Customers of a digital micro servo push this arm onto its output and hook pushrods of 0.8 mm wire into it, at a radius of 7.5 mm or closer and out to at least 11.5 mm. The output ends in a 21-tooth spline, 4.9 mm over the teeth, 4.4 at the roots and 3.1 long, with a 2 mm screw down its centre whose head is 3.5 across and 0.6 high; taking the spline's top as z = 0, the servo's fixed housing lies at z = -2.8 and the whole may rise to z = 4.5. Stall torque is 0.255 N m, the air may be damp, and 100,000 go out each year.

Plain PA6 is tough and gives a little, which suits a part that gets knocked and pushed over a spline. The horn has two pairs of arms, 25.4 and 29.6 mm long, with 1.0 mm holes from 6.5 mm out to 10.9 and 13.1. Turning it half round shifts it by half a spline tooth, 8.6 degrees, because 21 is odd; that helps to set neutral.

At the outermost hole, stall pulls 255 / 13.1 = 19.5 N. The arm is 4 wide and 1.8 thick, and bears about 33 MPa where its 3.2 root radius runs out.

The socket takes 2.5 mm of the spline, 0.04 undersize to remove play, and leaves 0.3 above the housing. A 45 degree mouth starts it on the teeth. The screw's head sinks into a seat 0.7 deep, so nothing stands above the arms at z = 1.4.

The part in CadQuery (millimetres):

```python
"""Horn. Here z = 0 is the hub's underside, which sits at z = -2.5 when measured from the spline's top."""

import math
import cadquery as cq

DRAFT = 1
EDGE_BREAK = 0.1
EDGE_R = 0.2
ROOT_R = 0.3
HORN_PRESS = 0.04
SPLINE_D = 4.9
SPLINE_ROOT_D = 4.4
SPLINE_TEETH = 21
SPLINE_LEAD_IN = 0.45
HORN_LONG, HORN_SHORT, ARM_W, ARM_T, ARM_ROOT_R = 29.6, 25.4, 4, 1.8, 3.2
HUB_D, HORN_H, HORN_SOCKET_DEPTH = 7.2, 3.9, 2.5
HORN_HOLE_D, HORN_SINK_D, HORN_SINK_DEPTH = 2.2, 4, 0.7
LINK_D, LINK_FROM, LINK_PITCH, LINKS_SHORT, LINKS_LONG = 1, 6.5, 2.2, 3, 4
LEAN = math.tan(math.radians(DRAFT))


def polar(radius, degrees):
    return radius * math.cos(math.radians(degrees)), radius * math.sin(math.radians(degrees))


def serration(undersize=0):
    """The spline's outline, one tooth on +x."""
    step = 360 / SPLINE_TEETH
    tip_r, root_r = (SPLINE_D - undersize) / 2, (SPLINE_ROOT_D - undersize) / 2
    tooth = [(root_r, -0.4), (tip_r, -0.12), (tip_r, 0.12), (root_r, 0.4)]
    points = [polar(r, (k + part) * step) for k in range(SPLINE_TEETH) for r, part in tooth]
    return cq.Workplane("XY").polyline(points).close()


arms = cq.Workplane("XY").workplane(offset=HORN_H - ARM_T)
cross = (
    arms.slot2D(HORN_SHORT, ARM_W).extrude(ARM_T)
    .union(arms.slot2D(HORN_LONG, ARM_W, 90).extrude(ARM_T))
    .edges("|Z")
    .edges(cq.selectors.BoxSelector((-ARM_W, -ARM_W, 0), (ARM_W, ARM_W, HORN_H)))
    .fillet(ARM_ROOT_R)
    .faces(">Z").edges().fillet(ROOT_R)
)
hub = (
    cq.Workplane(obj=cq.Solid.makeCone(HUB_D / 2 - LEAN * (HORN_H - ARM_T), HUB_D / 2, HORN_H - ARM_T))
    .faces("<Z").edges().fillet(EDGE_R)
)
horn = cross.union(hub)

# Splined socket, screw seat and link holes
lead_in = cq.Solid.makeCone(SPLINE_D / 2 + EDGE_BREAK, SPLINE_ROOT_D / 2 - EDGE_BREAK, SPLINE_LEAD_IN)
links = [
    polar(LINK_FROM + k * LINK_PITCH, start + turn)
    for start, count in ((0, LINKS_SHORT), (90, LINKS_LONG))
    for k in range(count)
    for turn in (0, 180)
]
horn = (
    horn.cut(serration(HORN_PRESS).extrude(HORN_SOCKET_DEPTH))
    .cut(cq.Workplane(obj=lead_in))
    .faces(">Z").workplane(origin=(0, 0, HORN_H))
    .cboreHole(HORN_HOLE_D, HORN_SINK_D, HORN_SINK_DEPTH)
    .pushPoints(links)
    .hole(LINK_D)
)

result = horn
```
